The centre cap of a rotary knob must move straight down 1 mm without turning, while an encoder turns round it. This part stands on the 1.6 mm circuit board inside the encoder's fixed sleeve, which is 16 mm in bore and 14 mm high. Heights are from the board. The cap's stem is a cross of two ribs: at 14 mm they are 14.9 mm wide and 1.25 mm thick, and at their foot, 3.9 mm up, 14.7 mm and 1.04 mm. Under the stem lies a silicone dome 6 mm across and 4.2 mm high, on a strip 6.8 mm wide and 1 mm thick that runs at 45 degrees to the ribs and must be held to the board. A thumb may press with 45 N, which must not reach the encoder. Make 120,000 a year.

The cap slides on this part at every press, so it is acetal, which runs dry. It is a tube 15.7 mm across, 0.15 mm clear of the sleeve all round, with a 12 mm bore that leaves room for the dome.

Four slots take the stem's ribs. They widen from 1.25 mm at the floor to about 1.5 mm at the top, as the ribs do, so the play stays near 0.1 mm a side and the cap does not wobble. The slots' floors lie 2.9 mm above the board and stop the cap after 1 mm. The four rib feet bear on about 5.5 mm² together, so 45 N gives 8 MPa.

A channel under the tube, 7 mm wide and 0.95 mm high, pinches the dome's strip by 0.05 mm. Two 1.8 mm studs pass through the board and are hot-staked behind it. They stand under the tube's wall, which is just thick enough for them. Thumb force thus goes straight into the board.

The part in CadQuery (millimetres):

```python
"""Cap guide. Stands in the encoder's bore. Its four slots guide the cap, and their floors stop it."""

import cadquery as cq

DRAFT = 0.6
STUD, STUD_HEAD = 1.8, (3.2, 0.9)  # hot-staked studs: diameter, and the head's diameter and height
SIDES = (1, -1)  # toward +y and -y
BOARD_T = 1.6
CAP_TRAVEL = 1
BOARD_Z = -12
MAT_T = 1
DOME_H = 4.2
PRELOAD = 0.3
MAT_SQUEEZE = 0.05
STEM_Z = BOARD_Z + DOME_H - PRELOAD
SLEEVE_H = 14
CAP_GUIDE = (7.85, 6)
CAP_RIB = 1.55
CAP_STRIP = 6.8
CAP_STUDS = [(0, s * sum(CAP_GUIDE) / 2) for s in SIDES]


def post(d, z0, z1, draft=DRAFT, at=((0, 0),)):
    """Round posts, d across at z0, which narrow toward z1."""
    return (
        cq.Workplane("XY", origin=(0, 0, z0))
        .pushPoints(at)
        .circle(d / 2)
        .extrude(z1 - z0, taper=draft)
    )


outer, inner = CAP_GUIDE
guide = post(2 * outer, 0, SLEEVE_H).cut(post(2 * inner, 0, SLEEVE_H, -DRAFT))

slot_z = STEM_Z - BOARD_Z - CAP_TRAVEL
slot = (
    cq.Workplane("XY", origin=(0, 0, slot_z))
    .rect(18, CAP_RIB - 0.3)
    .extrude(SLEEVE_H - slot_z, taper=-DRAFT)
)
for angle in (45, 135):
    guide = guide.cut(slot.rotate((0, 0, 0), (0, 0, 1), angle))

# holds the dome's strip
guide = guide.cut(
    cq.Workplane("XY").box(20, CAP_STRIP + 0.2, MAT_T - MAT_SQUEEZE, centered=(True, True, False))
)

# each stud passes through the board; its end is melted down to a head
head_d, head_h = STUD_HEAD
guide = guide.union(post(STUD, 0, -BOARD_T, at=CAP_STUDS))
guide = guide.union(post(head_d, -BOARD_T, -BOARD_T - head_h, at=CAP_STUDS))

result = guide
```
